The lid closes a sewer crawler's hull from above and carries its camera lift. From the middle of its top face, with y forward, the hull below is 90 × 272 mm with 7 mm corner bevels and has M4 threads at (±39.5, ±19), (±39.5, ±57) and (±37.5, ±128.5); its O-ring groove covers 71.6 × 255.6 mm. A lift housing, 36 wide and 68 across its cheeks from y −126 to −106, stands from y −132 to −35 on M4 threads at (±8, −48) and (±8, −101), with a 15 mm cable way at y −116. A block for the screw's end has one M4 thread at y 53.4. Two M8 × 1 switches with sealing nuts are screwed into the lid at y 0.3 and 38.4, and an M12 × 1.5 cable gland at (25, 56). Folded links pass 35 to 40 mm either side of the middle, 0.5 mm above the lid at y −84 and 2 mm at y −57. A rope may lift with 630 N; outside is up to 3 m of water. Inside the hull, which is earthed, a 120 V DC lead runs under the lid. 200 a year.

The links pass only 2 mm above the rim screws at y −57, so a 4 mm cap head may not stand proud. That sets the thickness: 5 mm of counterbore for an M4 cap head and 4 mm under it make 9 mm. The lid is milled from 6061 plate and anodised.

The lift housing and the end block are screwed on from below with countersunk screws, so the lift can be built on the lid before the hull is closed. These screws pass the lid, and so does the cable way. One O-ring groove in the top face therefore surrounds the cable way and the housing's four screws, and a small round one surrounds the end block's screw.

The rim screws lie outside the hull's own O-ring and need no seal. The underside stays flat where that ring presses. The upper edges have a 1 mm chamfer.

The lid's anodising can part it from the earthed hull, so without an earth point a chafed 120 V lead could make it live. A blind M4 thread, 5 mm deep, in its underside at (−22, 70) therefore takes a toothed washer that bites through the anodising and an earth lead to the hull. Its core hole ends 2 mm below the top face, so it needs no seal. The lead lies in a loop, so that the lid can be lifted. The hull's designer is asked for a like thread in the hull's left inner wall, at y 84 and 6 mm below the lid's underside, for the lead's other end.

CAD program (FreeCAD, mm):

```python
"""Lid."""

import math
import FreeCAD as App
import Part
from FreeCAD import Vector

CLEARANCE = {2: 2.4, 2.5: 2.9, 3: 3.4, 4: 4.5, 5: 5.5, 6: 6.6, 8: 9}  # ISO 273 medium
COUNTERBORE = {2: 4.2, 2.5: 5, 3: 6, 4: 7.5}
SUNK_HEAD = 2.24  # ISO 10642, in diameters
GLAND_GROOVE = {2: (2.6, 1.5), 1.5: (2, 1.15)}  # ISO 3601 face seals: width and depth for a cord
BODY_W = 90
BODY_L = 272
BODY_CORNER = 7
LID_T = 9
EDGE = 1
LID_SCREWS = [(k * x, j * y) for k in (-1, 1) for j in (-1, 1) for x, y in ((39.5, 19), (39.5, 57), (37.5, 128.5))]  # a key reaches each with the lift raised
LOWER_PIVOT = (-84, 287)
FOLDED = 3
LIFT = 62
CRANK_R = 36
CRANK_ANGLE = 42
PUSH_L = 96
TOWER_REAR = -132
TOWER_FRONT = -35
SCREW_Z = 316
TOWER_WIRE = 15
TOWER_WIRE_Y = -116
TOWER_SCREWS = [(x, y) for x in (-8, 8) for y in (-101, -48)]
YOKE_L = 18
SWITCH_OUT = 1
END_L = 14
SWITCH_M = 8
LID_GLAND_AT = (25, 56)
LID_EARTH_AT = (-22, 70)
GLAND_M = 12
Z = Vector(0, 0, 1)


def polar(radius, angle, centre=(0, 0)):
    return centre[0] + radius * math.cos(math.radians(angle)), centre[1] + radius * math.sin(math.radians(angle))


def yoke_y(lift):
    """How far forward the lift screw's yoke, the block that moves the links and that the switches sense, stands when the links have risen by that angle. Heights count from the ground here; the lid's top face is at 277."""
    y, z = polar(CRANK_R, FOLDED + CRANK_ANGLE + lift, LOWER_PIVOT)
    return y + math.sqrt(PUSH_L**2 - (SCREW_Z - z) ** 2)


END_Y = yoke_y(0) + YOKE_L / 2

# Height of each face and the direction into the lid
TOP = (0, -Z)
UNDER = (-LID_T, Z)


def hole(face, points, *steps):
    """Tools for a round hole at each point, through (diameter, depth) corners from its mouth down."""
    z, inward = face
    tools = []
    for x, y in points:
        for (d1, start), (d2, end) in zip(steps, steps[1:]):
            if end == start:
                continue
            base = Vector(x, y, z) + inward * start
            if d1 == d2:
                tools.append(Part.makeCylinder(d1 / 2, end - start, base, inward))
            else:
                tools.append(Part.makeCone(d1 / 2, d2 / 2, end - start, base, inward))
    return tools


def drilled(face, points, d, depth):
    return hole(face, points, (d, 0), (d, depth))


def countersunk(face, points, m, depth):
    return hole(face, points, (SUNK_HEAD * m, 0), (CLEARANCE[m], (SUNK_HEAD * m - CLEARANCE[m]) / 2), (CLEARANCE[m], depth))


def counterbored(face, points, m, sunk, depth):
    return hole(face, points, (COUNTERBORE[m], 0), (COUNTERBORE[m], sunk), (CLEARANCE[m], sunk), (CLEARANCE[m], depth))


def round_rect(width, height, radius, x, y, depth, grow=0):
    """A rounded block, or a disc, that reaches from the top face down to depth."""
    if min(width, height) <= 2 * radius:
        return Part.makeCylinder(radius + grow, depth, Vector(x, y, -depth))
    w, h = width + 2 * grow, height + 2 * grow
    block = Part.makeBox(w, h, depth, Vector(x - w / 2, y - h / 2, -depth))
    corners = [e for e in block.Edges if abs(e.CenterOfMass.z + depth / 2) < 1e-6]
    return block.makeFillet(radius + grow, corners)


def ring_groove(at, gland):
    """The groove of a face seal; gland is (width, height, corner radius, land between outline and groove, cord)."""
    w, h, radius, land, cord = gland
    width, depth = GLAND_GROOVE[cord]
    outer = round_rect(w, h, radius, *at, depth, grow=land + width)
    return outer.cut(round_rect(w, h, radius, *at, depth, grow=land))


TOWER_GLAND = (26, 86, 6, 0.5, 1.5)
SMALL_GLAND = (7, 7, 3.5, 0.25, 1.5)


def body_outline():
    x, y, c = BODY_W / 2, BODY_L / 2, BODY_CORNER
    corners = [(x, c - y), (x, y - c), (x - c, y), (c - x, y), (-x, y - c), (-x, c - y), (c - x, -y), (x - c, -y)]
    points = [Vector(u, v, 0) for u, v in corners]
    return Part.Face(Part.makePolygon(points + points[:1]))


END_SCREW_AT = (0, END_Y + END_L / 2)
SWITCHES = [(0, yoke_y(0) + SWITCH_OUT), (0, yoke_y(LIFT) - SWITCH_OUT)]


def make_lid():
    lid = body_outline().extrude(Vector(0, 0, -LID_T))
    lid = lid.makeChamfer(EDGE, [e for e in lid.Edges if e.CenterOfMass.z > -EDGE / 2])
    tools = counterbored(TOP, LID_SCREWS, 4, LID_T - 4, LID_T)
    tools.append(ring_groove((0, (TOWER_REAR + TOWER_FRONT) / 2), TOWER_GLAND))
    tools.append(ring_groove(END_SCREW_AT, SMALL_GLAND))
    tools += countersunk(UNDER, TOWER_SCREWS, 4, LID_T)
    tools += countersunk(UNDER, [END_SCREW_AT], 4, LID_T)
    tools += drilled(TOP, [(0, TOWER_WIRE_Y)], TOWER_WIRE, LID_T)
    tools += drilled(TOP, SWITCHES, SWITCH_M, LID_T)  # threads M8 x 1, drawn plain
    tools += drilled(TOP, [LID_GLAND_AT], GLAND_M, LID_T)  # thread M12 x 1.5, drawn plain
    tools += hole(UNDER, [LID_EARTH_AT], (4, 0), (4, 5), (3.3, 5), (3.3, 6.4), (0, 7))  # blind thread M4 for the earth lead, drawn plain
    return lid.cut(tools).removeSplitter()


result = make_lid()
Part.show(result)
```
